- Closes the hip housing of a walking brace. The dealer takes it off to change the spring's setting, without tools beyond a hook.
- Datum: the top face of the ring it sits on, centred on the joint's axis. The ring's edge is three-cornered: 40.4 mm at the corners, 32.9 at the sides. Its opening is 4 mm smaller all round than an outline of 40 and 32.5.
- In each corner the ring has a catch 8 mm wide: face at radius 35.3, lower edge 6 mm below the datum.
- A turning spring seat, 43 mm across, comes to 0.2 mm below the datum.
- A central M5 button-head screw, worked with a 3 mm key, rises to 1.4 mm above the datum when backed off.
- A trim disc, 32 mm across and 1.5 thick with a 4.6 mm hole, is glued in and finishes flush in the middle.
- The cap may stand 5 mm high at most.
- 1,000 a year.

Three sprung clips moulded with the cap answer the wish for no tools. ABS bends far enough: each clip is about 1.05 mm thick, free over 6.5 mm and deflects 0.4 mm, so its strain is 1.5 × 1.05 × 0.4 / 6.5², about 1.5%. Both faces of the hook are ramped, so a pull releases it. The mould needs a slide for each clip.

A short lip inside the ring's opening locates the cap, which leaves the clips only to hold it.

The top stands 3.5 mm high. A recess of 32.8 mm takes the trim disc flush. The underside of its floor lies 0.6 mm above the datum, 0.8 clear of the turning seat. The risen screw head would hit that floor, so an 8 mm hole lets its crown through; it stops 0.6 mm under the disc. Key and hook enter by the disc's own hole.

The part in build123d (millimetres):

```python
"""Hip cap, drawn in its place on the joint: z runs outward along the axis, and the datum, the ring's top face, is at z = 43.5."""

import functools
import math
from build123d import *

COVER_WALL = 2
DRAFT = 1.5
RIB_DRAFT = 0.6
HIP_CORNER = 90
RING_TOP = 43.5
CAP_TOP = 47
HIP_CAP = (40, 32.5)
RING_LEDGE = 4
CENTRE_D = 32
CENTRE_T = 1.5
CAP_LEDGE_Z = 44.1
HEAD_ROOM = 8
CLIP_W, CLIP_T, CLIP_BARB, CATCH_IN, CATCH_Z = 6, 1.1, 0.4, 0.7, 37.5  # the cap's three clips, and their catches in the ring's corners


def polar(radius, degrees, z=0):
    return Vector(radius * math.cos(math.radians(degrees)), radius * math.sin(math.radians(degrees)), z)


def tan(degrees):
    return math.tan(math.radians(degrees))


def contour(corners, z=0, inset=0):
    """The face inside anticlockwise corners (x, y, radius), at height z, drawn in by inset. Radii that would overlap shrink until they meet."""
    points, arcs, edges = [Vector(x, y, z) for x, y, _ in corners], [], []
    sides = [b - a for a, b in zip(points[-1:] + points, points + points[:1])]
    turns = [math.atan2(a.cross(b).Z, a.dot(b)) for a, b in zip(sides, sides[1:])]
    wanted = [r * math.tan(abs(turn) / 2) for (_, _, r), turn in zip(corners, turns)]
    shares = [side.length / max(a + b, side.length) for side, a, b in zip(sides, wanted[-1:] + wanted, wanted + wanted[:1])]
    for k, here in enumerate(points):
        come, go = sides[k].normalized(), sides[k + 1].normalized()
        here += Vector(-come.Y - go.Y, come.X + go.X) * (inset / (1 + come.dot(go)))
        reach = max(wanted[k] * min(shares[k], shares[k + 1]) - inset * math.tan(turns[k] / 2), 0) if wanted[k] else 0
        arcs.append((here - come * reach, come, here + go * reach))
    for k, (start, come, end) in enumerate(arcs):
        if (start - arcs[k - 1][2]).length > 1e-4:
            edges.append(Edge.make_line(arcs[k - 1][2], start))
        if (end - start).length > 1e-4:
            edges.append(Edge.make_tangent_arc(start, come, end))
    return Face(Wire(edges))


def oblong(x0, y0, x1, y1, radius=0):
    return [(x0, y0, radius), (x1, y0, radius), (x1, y1, radius), (x0, y1, radius)]


def trigon(tip, side, first):
    """A three-cornered outline with bulging sides; first is the direction of one corner."""
    corner = 0.35 * tip
    near, rise = tip - corner, side - corner
    far = (near**2 - rise**2) / (2 * rise - near)
    half = math.asin(far * math.sin(math.radians(120)) / (far + rise))
    reach = (near + corner / math.cos(half), (far + side) / math.cos(math.pi / 3 - half) - far)
    return [(*tuple(polar(reach[k % 2], first + 60 * k))[:2], (corner, far + side)[k % 2]) for k in range(6)]


def pad(corners, root, tip, draft=DRAFT, edge=0, inset=0):
    """A drafted body that narrows from its outline at z = root to z = tip, where its edge is rounded."""
    with BuildPart() as part:
        extrude(contour(corners, root, inset), abs(tip - root), dir=(0, 0, 1), taper=draft)
        if edge > 0:
            fillet(part.faces().sort_by(Axis.Z)[-1].edges(), edge)
        if tip < root:
            mirror(about=Plane.XY.offset(root), mode=Mode.REPLACE)
    return part.part


def skin(corners, rim, top, edge, wall=0, draft=DRAFT):
    """A shell's outer body; with a wall, the room inside it, which runs 1 past the rim."""
    past = bool(wall)
    return pad(corners, rim - past, top - wall, draft, edge - wall, wall / math.cos(math.radians(draft)) - past * tan(draft))


def posts(spots, d, root, tip):
    """Drafted bosses, d across at their tips."""
    wide = d / 2 + abs(tip - root) * tan(RIB_DRAFT)
    return [Solid.make_cone(wide, d / 2, abs(tip - root), Plane((x, y, root), z_dir=(0, 0, tip - root))) for x, y, *_ in spots]


def bores(spots, d, z0, z1):
    return [Solid.make_cylinder(d / 2, z1 - z0, Plane((x, y, z0))) for x, y, *_ in spots]


def rib(x0, y0, x1, y1, root, tip):
    """A drafted rib with these sizes at its tip."""
    return pad(oblong(min(x0, x1), min(y0, y1), max(x0, x1), max(y0, y1)), root, tip, RIB_DRAFT, inset=-abs(tip - root) * tan(RIB_DRAFT))


def catches(sizes, corner):
    """Frames on the faces of the ring's three catches, with x outward."""
    return [Rot(0, 0, corner + 120 * k) * Pos(sizes[0] - RING_LEDGE - CATCH_IN, 0) for k in range(3)]


def cap_body(sizes, corner, wall=0):
    return skin(trigon(*sizes, corner), RING_TOP, CAP_TOP, 3, wall, 15)


CLIP_CREST = CATCH_Z - CLIP_BARB - 0.15


def clip():
    """One of the cap's clips, in the frame of its catch. Both ramps let go: it bends 1.5 percent, and the three hold about 30 N."""
    root, tip = CAP_TOP - COVER_WALL + 0.5, CLIP_CREST - 1.6
    side = [(-2 * CLIP_T, tip), (-0.4, tip), (CLIP_BARB, CLIP_CREST - 0.15), (CLIP_BARB, CLIP_CREST + 0.15), (-0.1, CATCH_Z + 0.1), (-0.1, RING_TOP), (CLIP_BARB + 0.1, RING_TOP),
            (CLIP_BARB + 0.2, root), (-2 * CLIP_T, root)]
    with BuildPart() as part:
        with BuildSketch(Plane.XZ):
            Polygon(*side, align=None)
        extrude(amount=CLIP_W, both=True)
        add(rib(-0.05 - CLIP_T, -CLIP_W / 2, CLIP_T, CLIP_W / 2, root, tip), mode=Mode.INTERSECT)
        with BuildSketch():  # its flanks fall away, so that a slide draws off it 30 degrees askew
            Polygon(*[(x, side * (CLIP_W / 2 - 0.2 - x * tan(35))) for x, side in ((-3, -1), (1, -1), (1, 1), (-3, 1))], align=None)
        extrude(amount=root, mode=Mode.INTERSECT)
    return part.part


def cap(sizes, corner):
    """A hook in its centre hole pulls it off, and lays the spring's seat open."""
    ceiling, outline = CAP_TOP - COVER_WALL, trigon(*sizes, corner)
    gaps = [place * rib(-6, -CLIP_W / 2 - 2, 3, CLIP_W / 2 + 2, CATCH_Z, CAP_TOP) for place in catches(sizes, corner)]
    lip = pad(outline, ceiling + 0.5, RING_TOP - 1.4, inset=RING_LEDGE + 0.1).cut(pad(outline, RING_TOP - 2, CAP_TOP, inset=RING_LEDGE + 1.4), *gaps)
    with BuildPart() as part:
        add(cap_body(sizes, corner))
        add(cap_body(sizes, corner, COVER_WALL), mode=Mode.SUBTRACT)
        add([*lip.solids(), *posts([(0, 0)], CENTRE_D + 3.4, ceiling + 0.5, CAP_LEDGE_Z)])  # the lip locates it in the ring
        with Locations(*catches(sizes, corner)):
            add(clip())
        add([*bores([(0, 0)], CENTRE_D + 0.8, CAP_TOP - CENTRE_T, CAP_TOP), *bores([(0, 0)], HEAD_ROOM, CAP_LEDGE_Z, CAP_TOP)], mode=Mode.SUBTRACT)
    return part.part


@functools.cache
def make_hip_cap():
    return cap(HIP_CAP, HIP_CORNER)


result = make_hip_cap()
```
